Design one sheet of the teeth in a servomotor's stator. The teeth carry twelve coils that are wound beforehand on bobbins and pushed on from outside. They then slide into a yoke.

- Rotor: 33 mm in diameter, on the same axis; it needs an air gap of 0.5 mm.
- Yoke: twelve slots, 4.5 mm wide, one every 30°. They end 26.29 mm from the axis and must grip the teeth there.
- Bobbins: their opening is 6.5 mm wide up to 18.1 mm from the axis and 4.7 mm beyond.
- The bore must stay round while the bobbins go on.
- The stack is 21.7 mm long and sees flux at up to 500 Hz.
- 1.24 million sheets a year.

The bobbins come from outside, so nothing may stand wider than the tooth beyond 18.1 mm, and the slots can be closed at the bore. That decides the shape: one ring of twelve teeth instead of twelve loose ones. The 34 mm bore is pierced in one stroke and stays round.

Bridges of 0.4 mm join the teeth. They short-circuit some of the magnets' flux, so they are hardly thicker than the 0.35 mm sheet. Inside 18.1 mm each tooth widens to a 6.2 mm shoe, which gathers flux from the rotor. The tooth itself is 4.4 mm wide. Both leave the bobbin 0.15 mm a side.

The tips end at 26.3 mm, 0.01 mm beyond the yoke's slots, for a shrink fit; 0.3 mm corner radii clear the slots' own corners. The sheets are stamped from self-bonding M270-35A strip, so the stack needs no weld or rivet in the flux path.

The part in CadQuery (millimetres):

```python
"""Tooth sheet."""

from math import cos, hypot, radians, sin
import cadquery as cq

SHEET_T = 0.35
SLOTS, BORE_D, TOOTH_W, SHOE_AT, SHOE_W = 12, 34, 4.4, 18.1, 6.2
BRIDGE, BRIDGE_ANGLE = 0.4, 10
TOOTH_END = 26.3


def polar(r, angle):
    return r * cos(radians(angle)), r * sin(radians(angle))


def repeated(corners, count):
    """Corners (x, y, radius) of one sector, repeated round the axis."""
    turns = [radians(360 * k / count) for k in range(count)]
    return [(x * cos(t) - y * sin(t), x * sin(t) + y * cos(t), r) for t in turns for x, y, r in corners]


def rounded(corners, thickness):
    """A plate through corners (x, y, radius)."""
    plate = cq.Workplane("XY").polyline([(x, y) for x, y, _ in corners]).close().extrude(thickness)
    for radius in sorted({r for _, _, r in corners if r}):
        spots = [(x, y) for x, y, r in corners if r == radius]
        plate = (
            plate.edges("|Z")
            .filter(lambda e: any(hypot(e.Center().x - x, e.Center().y - y) < 1e-4 for x, y in spots))
            .fillet(radius)
        )
    return plate


TOOTH_HALF = [(TOOTH_END, TOOTH_W / 2, 0.3), (SHOE_AT, TOOTH_W / 2, 0), (SHOE_AT, SHOE_W / 2, 0.2),
              (*polar((BORE_D / 2 + BRIDGE) / cos(radians(BRIDGE_ANGLE / 2)), 180 / SLOTS - BRIDGE_ANGLE / 2), 0.2)]
TEETH = repeated([(x, -y, r) for x, y, r in reversed(TOOTH_HALF)] + TOOTH_HALF, SLOTS)

sheet = rounded(TEETH, SHEET_T).cut(cq.Workplane("XY").circle(BORE_D / 2).extrude(SHEET_T))

result = sheet
```
